Carries an air cylinder's force from the piston to the customer's machine. Lengths run from the shoulder behind the front thread toward the piston.
- Customer's end: M16 x 1.5, 32 mm long, and a spanner hold.
- When retracted, the wiper of a 20 mm rod seal touches it from 10 mm on. Behind that is a bronze bush of 20.03 mm bore.
- A cushion boss with a 15 mm bore seats at 224.3. The piston, 15 mm bore with an O-ring, fills 228.3 to 267.5. A second boss follows, with a 15 mm socket 6 mm deep.
- An M10 x 25 screw, its head seated at 281.5, clamps the stack with 12 kN.
- Push 3,117 N, pull 2,803 N; 150 mm stroke, no added oil.
- 10,000 a year.

The seal and bush need a hard, polished 20 mm surface. C45 piston rod bar is sold that way, ground and chromed to f7, so I saw it to 304.5 mm and machine only the ends.

At the front, a 13.7 mm relief ends the M16 thread; 3,117 N makes 21 MPa there. A 19 mm neck with 17 mm flats follows, and a 2 mm cone brings it to full diameter at 9 mm. The flats therefore never reach the wiper, and the cone opens the seal gently at assembly.

At the back, the rod steps down at 224.3 mm to a 14.96 mm stem, and this shoulder takes the push. The stem ends at 272.5 mm, 1 mm short of the rear boss's socket floor, so the screw clamps the stack and not the rod's end. The screw uses 16 mm of the 20 mm M10 thread; the 97 mm² of steel round it bears 12 kN at 123 MPa.

The model, in FreeCAD:

```python
"""Rod."""

import math
import FreeCAD as App
import Part
from FreeCAD import Vector

STROKE = 150
LENGTH = 121 + STROKE  # between the mounting faces
ROD_STANDOUT = 37  # WH
END_THREAD = 16
END_THREAD_L = 32
CAP_L = 33.5
COUNTERSINK = 0.3
SPIGOT_L = 10
CAP_FACE = CAP_L + SPIGOT_L
DISH_DEPTH = 6
STOP_FACE = CAP_FACE - DISH_DEPTH
PISTON_HALF = 19.6
STEM_D = 14.96
BUMPER_T = 3
BOSS_FLANGE = 4
BOSS_PILOT_L = 6
PISTON_SCREW = 10
PISTON_SCREW_PITCH = 1.5
PISTON_HOME = LENGTH - STOP_FACE - BUMPER_T - PISTON_HALF
ROD_D = 19.97  # piston rod bar as it is sold: 20 f7, with 20 um of hard chrome polished to Ra 0.2
NECK_D, NECK_L, NECK_CONE_L = 19, 7, 2
FLATS_AF, FLATS_L = 17, 5.5
END_CHAMFER = 1.3
RELIEF_D, RELIEF_W = 13.7, 3
ROD_SHOULDER = ROD_STANDOUT + PISTON_HOME - PISTON_HALF - BOSS_FLANGE
ROD_END = ROD_STANDOUT + PISTON_HOME + PISTON_HALF + BOSS_PILOT_L - 1
ROD_TAP_L, ROD_HOLE_L = 20, 25


def slope(degrees):
    return math.tan(math.radians(degrees))


def point_length(d):
    """Of a 140 degree drill."""
    return d / 2 * slope(20)


ROD_TIP = [(-END_THREAD_L, END_THREAD - 2 * END_CHAMFER), (END_CHAMFER - END_THREAD_L, END_THREAD), (0, END_THREAD),
           (0, NECK_D - 0.6), (0.3, NECK_D), (NECK_L, NECK_D), (NECK_L + NECK_CONE_L, ROD_D)]
ROD_STEM = [(ROD_END, STEM_D - 1.2), (ROD_END - 1.5, STEM_D), (ROD_SHOULDER, STEM_D), (ROD_SHOULDER, ROD_D - 0.8), (ROD_SHOULDER - 0.4, ROD_D)]


def section(outline):
    """Half section of a ring, about the x axis."""
    points = [Vector(x, d / 2, 0) for x, d in outline]
    return Part.Face(Part.makePolygon(points + points[:1]))


def full(outline):
    """The same, filled to the axis."""
    return section([(outline[0][0], 0), *outline, (outline[-1][0], 0)])


def band(start, width, inner, outer):
    return section([(start, inner), (start + width, inner), (start + width, outer), (start, outer)])


def drilled(outline):
    """A stepped hole that ends in the drill's point."""
    end, d = outline[-1]
    way = 1 if end > outline[0][0] else -1
    return section([(outline[0][0], 0), *outline, (end + way * point_length(d), 0)])


def turned(face):
    return face.revolve(Vector(0, 0, 0), Vector(1, 0, 0), 360)


rod = turned(full(ROD_TIP + ROD_STEM[::-1]))
rod = rod.cut(turned(band(-RELIEF_W, RELIEF_W, RELIEF_D, NECK_D)))
for y in (FLATS_AF / 2, -FLATS_AF * 3 / 2):
    rod = rod.cut(Part.makeBox(FLATS_L, FLATS_AF, ROD_D, Vector(0, y, -ROD_D / 2)))
core = PISTON_SCREW - PISTON_SCREW_PITCH
rod = rod.cut(turned(drilled([(ROD_END, PISTON_SCREW + 2 * COUNTERSINK), (ROD_END - COUNTERSINK, PISTON_SCREW), (ROD_END - ROD_TAP_L, PISTON_SCREW),
                              (ROD_END - ROD_TAP_L, core), (ROD_END - ROD_HOLE_L, core)])))

result = rod
Part.show(result)
```
